A hollow machine arm holds wheels and a running wire, and the operator opens its front to reach them. Datum: the lower left corner of the arm's front face, which is 565 mm long and 151 high.

- Opening: 541 x 127 mm, with a 12 mm wall all round.
- Two bought hinges on the arm's top, at x = 84 and 476, with their axis at z = 155. Each flap has two holes for M3, 14 mm apart, at z = 146.
- Magnets in the lower wall hold the door shut. Their faces stand 2 mm in front of the arm.
- A hood begins at x = 564.
- Below the arm, 8 mm are free.
- Mist inside must not drip down the front.
- 60 a year.

The magnets ask for a steel door, so it is 1.52 mm DC01, laser cut, bent once and powder coated. Aluminium would need strike plates.

The sheet is 564 mm long and 155 high. It covers the opening and nearly all of the wall round it, and ends 2 mm short of the hood. Its lower edge hangs 3 mm below the arm and turns back 12 mm underneath. This lip catches drips, stiffens the long free edge and gives fingers a hold. It passes 1.5 mm under the arm and uses only 3 of the 8 mm that are free.

The hinge flaps are fixed by M3 screws tapped straight into the sheet. That gives about three threads, enough for a door of 1.1 kg, and leaves no nuts inside near the wire.

The model, in build123d:

```python
"""Arm door.

Its origin is the lower left corner of the sheet's back face: at x = -2 and z = -3 from the brief's datum, and 2 in front of the arm.
Its x runs to the right, its y up and its z toward the operator.
ARM_Y, ARM_DOOR_X, _Y and _Z and ARM_HINGES are places in the whole machine, where the brief's datum lies at (-740, -38, 1085).
"""

from typing import NamedTuple
from build123d import *

UP = Vector(0, 0, 1)
RIGHT = Vector(1, 0, 0)
BACK, FRONT = Vector(0, 1, 0), Vector(0, -1, 0)
CUT = Mode.SUBTRACT
SHEET = 1.52  # 16 gauge, bent at a radius of one thickness
THREAD = {3: (0.5, 3.4, 6.5), 4: (0.7, 4.5, 8), 5: (0.8, 5.5, 10), 6: (1, 6.6, 11), 8: (1.25, 9, 15), 10: (1.5, 11, 18), 12: (1.75, 13.5, 20), 16: (2, 17.5, 26)}


def span(half, middle=0):
    return middle - half, middle + half


def rounded_outline(corners):
    """A face with corners of (u, v) or (u, v, radius)."""
    with BuildSketch(mode=Mode.PRIVATE) as outline:
        Polygon(*[c[:2] for c in corners], align=None)
        for radius in sorted({c[2] for c in corners if len(c) > 2 and c[2]}):
            rounded = [Vector(c[:2]) for c in corners if c[2:] == (radius,)]
            fillet([v for v in outline.vertices() if any((Vector(v) - p).length < 1e-4 for p in rounded)], radius)
    return outline.sketch


def prism(axis, corners, limits, mode=Mode.ADD):
    """An outline extruded along x (y, z), y (x, z) or z (x, y)."""
    low, high = sorted(limits)
    plane = {"x": Plane.YZ.offset(low), "y": Plane.XZ.offset(-high), "z": Plane.XY.offset(low)}[axis]
    add(extrude(plane * rounded_outline(corners), amount=high - low, dir=plane.z_dir, mode=Mode.PRIVATE), mode=mode)


def folded(axis, line, limits, t=SHEET):
    """Sheet bent along a line that gives one of its faces; the metal lies to its left. A third number is a bend's inside radius."""
    points = [Vector(p[:2]) for p in line]
    normals = [UP.cross((b - a).normalized()) for a, b in zip(points, points[1:])]
    near, far = [], []
    for k, point in enumerate(points):
        before, after = normals[max(k - 1, 0)], normals[min(k, len(normals) - 1)]
        other, turn = point + (before + after) * (t / (1 + before.dot(after))), before.cross(after).Z
        inside = line[k][2] if len(line[k]) > 2 else t
        radii = (0, 0) if abs(turn) < 1e-9 else (inside + t, inside) if turn > 0 else (inside, inside + t)
        near.append((point.X, point.Y, radii[0]))
        far.append((other.X, other.Y, radii[1]))
    prism(axis, near + far[::-1], limits)


def inset(limits, by):
    return limits[0] + by, limits[1] - by


class Fixing(NamedTuple):
    """A set of like screws: where their heads bear, the way they point, and the length that they clamp."""
    standard: str
    d: int
    length: float
    grip: float
    spots: list

    def at(self, *places):
        return self._replace(spots=[((p * Pos(seat)).position, (p * Pos(way)).position - p.position) for p in places for seat, way in self.spots])

    def places(self, along=0, sense=1):
        return [Plane(seat + way * along, z_dir=way * sense).location for seat, way in self.spots]


def fixing(standard, d, length, grip, way, seats):
    return Fixing(standard, d, length, grip, [(Vector(seat), way) for seat in seats])


def pan_screws(*sizes):
    return fixing("ISO7045", *sizes)


def stepped_hole(*steps):
    """What a drill and a counterbore or tap take away, in steps of (diameter, from z, to z)."""
    line = [(d / 2, 0, z) for d, *zs in steps if zs[0] != zs[1] for z in zs]
    return Solid.revolve(Face(Wire.make_polygon([(0, 0, line[0][2]), *line, (0, 0, line[-1][2])])), 360, Axis.Z)


def tap(*fixings, through=0):
    """Tapped holes: through a wall of that thickness, or blind, tapped 1.5 pitches past the tip and drilled 2 more."""
    holes = []
    for screws in fixings:
        pitch = THREAD[screws.d][0]
        depth = through or screws.length - screws.grip + 1.5 * pitch
        hole = stepped_hole((screws.d, 0, depth), (round(screws.d - pitch + 0.01, 1), depth, through or depth + 2 * pitch))
        holes += [place * hole for place in screws.places(screws.grip)]
    add(holes, mode=CUT)


def facing_front(x, y, z):
    """A plate's place: its x to the right, its y up, its z toward the operator."""
    return Plane((x, y, z), x_dir=RIGHT, z_dir=FRONT).location


WAY_Y = (50, 70)
ARM_Y = (-38, WAY_Y[0])
ARM_DOOR_X, ARM_DOOR_Z, ARM_DOOR_Y = (-742, -178), (1082, 1237), ARM_Y[0] - 2
ARM_DOOR_AT = facing_front(ARM_DOOR_X[0], ARM_DOOR_Y, ARM_DOOR_Z[0])
ARM_HINGE_R = 2.5
ARM_HINGE_LEAF = 1
ARM_HINGES = [Pos(x, ARM_DOOR_Y - SHEET - ARM_HINGE_LEAF, ARM_DOOR_Z[1] + ARM_HINGE_R + 0.2) for x in inset(ARM_DOOR_X, 86)]
ARM_DOOR_SCREWS = pan_screws(3, 4, ARM_HINGE_LEAF, BACK, [(x, 0, -9) for x in span(7)])

width, high = ARM_DOOR_X[1] - ARM_DOOR_X[0], ARM_DOOR_Z[1] - ARM_DOOR_Z[0]
with BuildPart() as door:
    folded("x", [(high, SHEET), (0, SHEET), (0, -12)], (0, width))
    tap(ARM_DOOR_SCREWS.at(*ARM_HINGES).at(ARM_DOOR_AT.inverse()), through=SHEET)

result = door.part
```
